In a potted linear motor, each coil needs insulation at both ends: from the steel yoke above, and from what lies below.

- Centre line: the tooth's axis. The tooth is 8 × 8 mm.
- The coil is 17.4 mm square outside, with 4.75 mm corner radii, and its whole end face must be covered.
- Coil wires rise just outside two of those corners, so the outline may not extend past the coil.
- At most 0.3 mm of height is available per layer.
- The insulation passes a 1.5 kV flash test; a 5 V circuit board gets two layers.
- Glue fills a 0.2 mm space round the tooth inside the coil, and must not run out before it sets.
- The winding reaches 100 °C.
- The part is pushed on along the tooth by hand. Quantity: 32,000 a year.

A thin, tough insulator that stands 100 °C points to aramid paper. One layer of 0.25 mm sees 1.5 / 0.25 = 6 kV/mm in the flash test, well within what the paper takes.

The outline is the coil's own: 17.4 mm square with 4.75 mm corners. It covers every turn and leaves the corners free for the rising wires.

The window is 8 × 8 mm, exactly the tooth's size with no clearance. Paper gives a little as it is pushed on, so it grips the tooth, stays in place and closes the glue space. The web round the window is 4.7 mm wide, ample for a steel-rule die that cuts window and outline in one stroke. The shape is symmetrical, so it cannot be fitted the wrong way round.

The model, in CadQuery:

```python
"""Coil washer."""

import cadquery as cq

STACK = 8
TOOTH_W = 8
PAPER = 0.25  # slot insulation
TOOTH_PLAY, SLEEVE_R = 0.2, 0.25  # glue space round the tooth; inner corner radius of the insulating sleeve that lines the coil
BORE_W, BORE_L = STACK + 2 * TOOTH_PLAY, TOOTH_W + 2 * TOOTH_PLAY
EYE_W, EYE_L, EYE_R = BORE_W + 2 * PAPER, BORE_L + 2 * PAPER, SLEEVE_R + PAPER
BUILD = 4.25  # the layers take 4, and the rest is for their bow
COIL_W, COIL_L, COIL_R = EYE_W + 2 * BUILD, EYE_L + 2 * BUILD, EYE_R + BUILD

washer = (
    cq.Workplane("XY")
    .rect(COIL_W, COIL_L)
    .extrude(PAPER)
    .edges("|Z")
    .fillet(COIL_R)
    .faces(">Z")
    .workplane(origin=(0, 0, 0))
    .rect(STACK, TOOTH_W)  # the paper gives, grips the tooth and shuts the glue in
    .cutThruAll()
)

result = washer
```
